A vacuum pump's controller must know where its two-pole motor magnet stands, so a circuit board with three Hall latches sits 4 mm under the magnet's end (28 mm outside, 16 mm bore), round a 16 mm shaft. It lies against the motor post's lower face, inside a 64 mm bore and above a fixed shroud of 22 mm that ends 3 mm below that face. The face has M2.5 threads at 60°, 180° and 300° and 2 mm dowels, standing out 1.5 mm, at 90° and 270°, all on a 56 mm circle.

Three phase leads come down in a row at 1.7 mm spacing, 19 mm from the axis at 30°, and two thermistor leads at 0.9 mm spacing at 210°; six signal wires soldered near 0° must not pull on their joints. It works in vacuum, and 400 a year are needed.

The board is FR4, 1.6 mm thick and 63 mm across, which leaves 0.5 mm all round in the bore and 1.4 mm above the shroud. Its 20 mm centre hole clears the shaft by 2 mm, yet leaves board under the outer 4 mm of the magnet, where the latches need to be.

The phase leads take up about 5.1 mm in their row and pass a 6 mm hole; the thermistor's pair passes a 3 mm hole. Two 2.3 mm holes fit over the dowels and keep those openings in line with the leads, so the board can't slide and pinch them. At 1.6 mm the board is just thicker than the dowels stand out, so no pin ends reach the wires below.

Two slots of 4 x 2 mm at -42° take a tie round a 3 mm bridge of board. The tie carries any pull on the signal wires before it reaches the solder.

CAD program (build123d, mm):

```python
"""Hall board. Its underside is z = 0, and its top, z = 1.6, lies against the post; angles run anticlockwise, seen from above."""

from build123d import *

CLEAR = {2.5: 2.7, 3: 3.4, 4: 4.5, 5: 5.5}
BOARD_D, BOARD_BORE, BOARD_T, BOARD_PCD, BOARD_N = 63, 20, 1.6, 56, 3
LEAD_R, LEAD_AT, LEAD_HOLE, SENSOR_AT, SENSOR_HOLE = 19, 30, 6, 210, 3  # phase and thermistor leads leave the potting and pass the board
TIE_AT, TIE_R, TIE_SPAN, TIE_SLOT = -42, 21, 5, (4, 2)  # two slots for the tie that relieves the pads
PEG_HOLE = 2.3
PEG_AT = 90


def turned(*corners):
    """A body of revolution about z, through corners (diameter, height)."""
    with BuildPart() as body:
        with BuildSketch(Plane.XZ):
            Polygon(*[(d / 2, z) for d, z in corners], align=None)
        revolve(axis=Axis.Z)
    return body.part


def ring(outside, bore, high, z=0):
    return turned((bore, z), (outside, z), (outside, z + high), (bore, z + high))


with BuildPart() as board:
    add(ring(BOARD_D, BOARD_BORE, BOARD_T))
    with PolarLocations(BOARD_PCD / 2, BOARD_N, 180):
        Hole(CLEAR[2.5] / 2)
    with PolarLocations(BOARD_PCD / 2, 2, PEG_AT):
        Hole(PEG_HOLE / 2)
    for angle, hole in ((LEAD_AT, LEAD_HOLE), (SENSOR_AT, SENSOR_HOLE)):
        with PolarLocations(LEAD_R, 1, angle):
            Hole(hole / 2)
    with BuildSketch(), PolarLocations(TIE_R, 1, TIE_AT), GridLocations(TIE_SPAN, 0, 2, 1):
        SlotOverall(*TIE_SLOT, rotation=90)
    extrude(amount=BOARD_T, mode=Mode.SUBTRACT)

result = board.part
```
